A 4.5 kg wire feeder on a moving robot arm is live at welding voltage, under 120 V, while the steel bracket below it is earthed. Design the part that separates them. The feeder's foot is flat, 84 x 58 mm. Measured from its centre, two M6 screws go down into the bracket at -26 and +27 mm along the foot, both 13 mm to one side; bushes in 10 mm holes insulate them from the foot, and end 0.5 mm above its underside. The arm swings at 210°/s, and metal dust settles on everything. The feeder must stay firmly clamped. 400 a year.

The job is to stop current over the surface as well as through the thickness. At this voltage 3 mm of acetal is ample in thickness; dust bridging the edge is the likelier fault. The plate is therefore 92 x 66, 4 mm larger than the foot on every side, so the path round its outer edge is at least 7 mm long.

Acetal takes up hardly any water and is stiff enough to stay clamped under two M6 screws with 4.5 kg on top. A flat sheet part at this volume needs no mould, so it is cut by laser, holes included.

The holes are 6.6 mm, just clear of the screws, so the plate is held in place by them and supports the foot right up to its bushes. The shortest surface path is here, not at the outer edge: from the foot's 10 mm hole to the earthed screw it is 1.7 mm over the acetal and 0.3 mm through air, 2 mm in all. That is enough at 120 V while it is clean, and the clamped joint keeps dust out, so both faces must be wiped before the feeder goes on. The corners have a 4 mm radius.

The model, in FreeCAD:

```python
"""Feeder insulating plate. Its underside lies on z = 0, x runs along the feeder's foot, and the foot's centre is at x = 138, y = 9."""

import FreeCAD as App
import Part
from FreeCAD import Vector


def grid(us, vs):
    return [(u, v) for u in us for v in vs]


CLEAR = {3: 3.4, 4: 4.5, 5: 5.5, 6: 6.6, 8: 9, 10: 11, 12: 13.5, 16: 18}
FEEDER_SCREWS = grid((112, 165), (22,))
INSULATION = 3


def rectangle(u0, u1, v0, v1, radius):
    """The face of a rectangle with rounded corners, on z = 0."""
    k = radius * (1 - 0.5 ** 0.5)
    # For each corner: where the outline meets it, the middle of its arc, and where the outline leaves
    corners = [
        (Vector(u0, v0 + radius, 0), Vector(u0 + k, v0 + k, 0), Vector(u0 + radius, v0, 0)),
        (Vector(u1 - radius, v0, 0), Vector(u1 - k, v0 + k, 0), Vector(u1, v0 + radius, 0)),
        (Vector(u1, v1 - radius, 0), Vector(u1 - k, v1 - k, 0), Vector(u1 - radius, v1, 0)),
        (Vector(u0 + radius, v1, 0), Vector(u0 + k, v1 - k, 0), Vector(u0, v1 - radius, 0)),
    ]
    edges = []
    for corner, following in zip(corners, corners[1:] + corners[:1]):
        edges.append(Part.Arc(*corner).toShape())
        edges.append(Part.LineSegment(corner[2], following[0]).toShape())
    return Part.Face(Part.Wire(edges))


plate = rectangle(92, 184, -24, 42, 4).extrude(Vector(0, 0, INSULATION))
for x, y in FEEDER_SCREWS:
    plate = plate.cut(Part.makeCylinder(CLEAR[6] / 2, INSULATION, Vector(x, y, 0)))

result = plate
Part.show(result)
```
